All of a disinfection robot's lamp tower stands on one plate on four posts. The datum is the centre of the plate's top face.

- Posts: 10 mm across, tapped M5, at (±60, ±60). Their tops are 5 mm below the datum.
- A thin steel dish lies on top, with a 78 mm hole in its middle for the lamp holders and the UV sensor. The flat inside its roof is 188 mm across, so nothing may stand proud under it.
- The lamp cage pulls on four M4 screws at radius 45, on the diagonals. They come from above and need threads here.
- Two lamp holders, 48 x 27.6 mm, stand at (0, ±14). M3 screws enter them from below at x = ±17. Each lamp's 5 mm lead leaves under the holder's middle.
- A UV sensor with an M8 thread stands at (32, 0), and an M5 earth stud with a flush head at (-33, 0).
- Load: lifting the robot by its cage, 430 N.
- Needed: 50 a year.

Lifting loads the plate most, but does not decide its thickness. Each cage screw pulls up with 108 N, 40 mm inside its post, which makes 4,300 N·mm. The land between the openings is about 38 mm wide there. At 5 mm thick its section modulus is 158 mm³ and the stress 27 MPa, far below the 190 or so at which 5052 aluminium yields. The flush M5 countersinks, which the dish on top demands, decide it: the screws' heads are 3.1 mm high, too much for 3 mm sheet. 4 mm would take them too, but the robot's other aluminium sheets are 2, 3 and 5 mm thick, so 5 mm saves buying a fourth gauge.

The disc is 186 mm across, so it lies within the dish's flat. The post screws' countersinks still keep 2.5 mm to its edge.

It is laser-cut, with the small holes and the countersinks drilled afterwards. The cage's threads are self-clinching nuts pressed into 5.4 mm holes from below, as a nut there could not be held once the dish is on. Two slots of 20 x 12 mm pass the lamp leads and stay 5 mm clear of the holders' screws. Four larger slots, 66 x 30 mm, take out about 96 g. Bare aluminium also bonds the tower to the earth stud.

The part in CadQuery (millimetres):

```python
"""Lamp plate. The origin is the centre of its underside, so the brief's datum lies at z = 5."""

import math
import cadquery as cq

CLEAR = {3: 3.4, 4: 4.5, 5: 5.5, 6: 6.6}  # clearance holes
CLINCH = {3: (4.2, 6.3, 1.5), 4: (5.4, 7.9, 2), 5: (6.4, 8.7, 2), 6: (8.7, 11, 4)}  # self-clinching nuts: hole, body, height
SINK = {4: 9, 5: 11.2}  # countersinks for ISO 10642
PLATE = 5
CAGE_SCREW_R = 45
LAMP_Y = 14
HOLDER_PITCH = 34
PROBE_X = 32
PROBE_HOLE = 8.5
EARTH_AT = (-33, 0)  # the tower's earth stud
LAMP_PLATE_D = 186
POST_XY = 60


def polar(r, angle):
    return r * math.cos(math.radians(angle)), r * math.sin(math.radians(angle))


def grid(dx, dy):
    """The corners of a rectangle about the origin."""
    return [(x * dx / 2, y * dy / 2) for y in (-1, 1) for x in (-1, 1)]


SIDES = (0, 90, 180, 270)  # quarter turns, in degrees
POSTS = grid(2 * POST_XY, 2 * POST_XY)
CAGE_SCREWS = [polar(CAGE_SCREW_R, a + 45) for a in SIDES]
HOLDER_SCREWS = grid(HOLDER_PITCH, 2 * LAMP_Y)

plate = (
    cq.Workplane("XY")
    .circle(LAMP_PLATE_D / 2)
    .extrude(PLATE)
    .faces(">Z")
    .workplane(origin=(0, 0, PLATE))
    .polarArray(66, 0, 360, 4)
    .slot2D(66, 30, 90)
    .cutThruAll()
    .pushPoints([(0, -LAMP_Y), (0, LAMP_Y)])  # for the lamp leads
    .slot2D(20, 12)
    .cutThruAll()
    .pushPoints(CAGE_SCREWS)
    .hole(CLINCH[4][0])
    .pushPoints(HOLDER_SCREWS)
    .hole(CLEAR[3])
    .pushPoints([(PROBE_X, 0)])
    .hole(PROBE_HOLE)
    .pushPoints([*POSTS, EARTH_AT])
    .cskHole(CLEAR[5], SINK[5], 90)
)

result = plate
```
